A vertical hollow spindle turns at 25 rpm above an 8 mm steel deck, and this part holds its bearings. Heights are from the deck's top. Two bearings of 40 × 80 × 18 mm stand at 8 to 26 and 43 to 61 mm; a separate ring closes the 80 mm bore below them. Above them goes a shaft seal of 50 × 65 × 8 mm.

When the chuck is opened, a 57 mm skirt comes down to 82 mm and a wide disc to 89 mm. A switch stands 53 mm from the axis from 58 mm up, its nut 49 mm from 69 mm up, and its bracket 46 mm from 73 mm up. A motor is 64 mm behind the axis, and a 40 mm high stack of steel plates 56 mm in front of it. The deck has six holes for M6 on a 92 mm circle. The bearings press sideways with 7.6 kN below and, the opposite way, 4.5 kN above, and push up with 1 kN. Mud and rain; 200 a year.

Bearings and seal must share one axis, so all their seats should be cut in one chucking. The bores therefore shrink upward, 80, 72, 65 and 59 mm, and can all be turned from below. Thick C45 tube saves most of the boring.

The step from 80 to 72 mm at 61 mm height stops the upper bearing and takes the 1 kN. The outside is 104 mm: a 12 mm wall leaves 3 mm of metal on both sides of the M6 threads, which are 14 mm deep. It passes the switch by 1 mm and the plates by 4 mm. With six screws the upward push is about 170 N each. The side forces leave 3.1 kN and a tilt of 4.5 × 52 − 7.6 × 17 = 105 N m, which adds up to 2 × 105 / (6 × 0.046) = 760 N on one screw. M6 screws of class 8.8, tightened to 9 kN each, bear these 930 N, and at a friction of 0.1 they hold 5.3 kN against sliding. At 67 mm the outside steps in to 88 mm, which passes under the switch's nut and clears its bracket by 2 mm. The top ends at 84 mm, so the skirt dips 2 mm into the 59 mm mouth with 1 mm of room all round, and the disc stays 5 mm above.

The model, in CadQuery:

```python
"""Spindle housing."""

import cadquery as cq

PITCH = {3: 0.5, 4: 0.7, 5: 0.8, 6: 1, 8: 1.25, 10: 1.5, 12: 1.75, 14: 2, 20: 2.5}
BEAM_H = 75
REST = (30, 24, 8)
DECK_H, DECK_T = BEAM_H + REST[2], 8
DECK_TOP = DECK_H + DECK_T
HOUSING_D = 104
HOUSING_PCD = 92
BEARING_HS, BEARING_W, SEAL_HS = (99, 134), 18, (86, 160)  # 6208


def half_section(*points):
    """Half the section of a round piece, as (radius, z)."""
    return cq.Workplane("XZ").polyline(points).close()


def tapped(body, places, d, depth):
    """Blind tapped holes from z = 0 upward, drilled three pitches deeper."""
    threads = places.circle(d / 2).extrude(depth)
    cores = places.circle((d - PITCH[d]) / 2).extrude(depth + 3 * PITCH[d])
    return body.cut(threads).cut(cores)


shoulder, lip, outside = BEARING_HS[1] + BEARING_W - DECK_TOP, SEAL_HS[1] + 8 - DECK_TOP, HOUSING_D / 2
housing = half_section(
    (40, 1), (41, 0),
    (outside - 0.5, 0), (outside, 0.5),
    (outside, 67 - 2), (outside - 2, 67),
    (44, 67),
    (44, 84 - 6), (44 - 6, 84),
    (29.5 + 0.5, 84), (29.5, 84 - 0.5),
    (29.5, lip), (32.5, lip),
    (32.5, shoulder + 4 + 1), (32.5 + 1, shoulder + 4),
    (36, shoulder + 4), (36, shoulder), (40, shoulder),
).revolve(360, (0, 0, 0), (0, 1, 0))
housing = tapped(housing, cq.Workplane("XY").polarArray(HOUSING_PCD / 2, 0, 360, 6), 6, 14)

result = housing
```
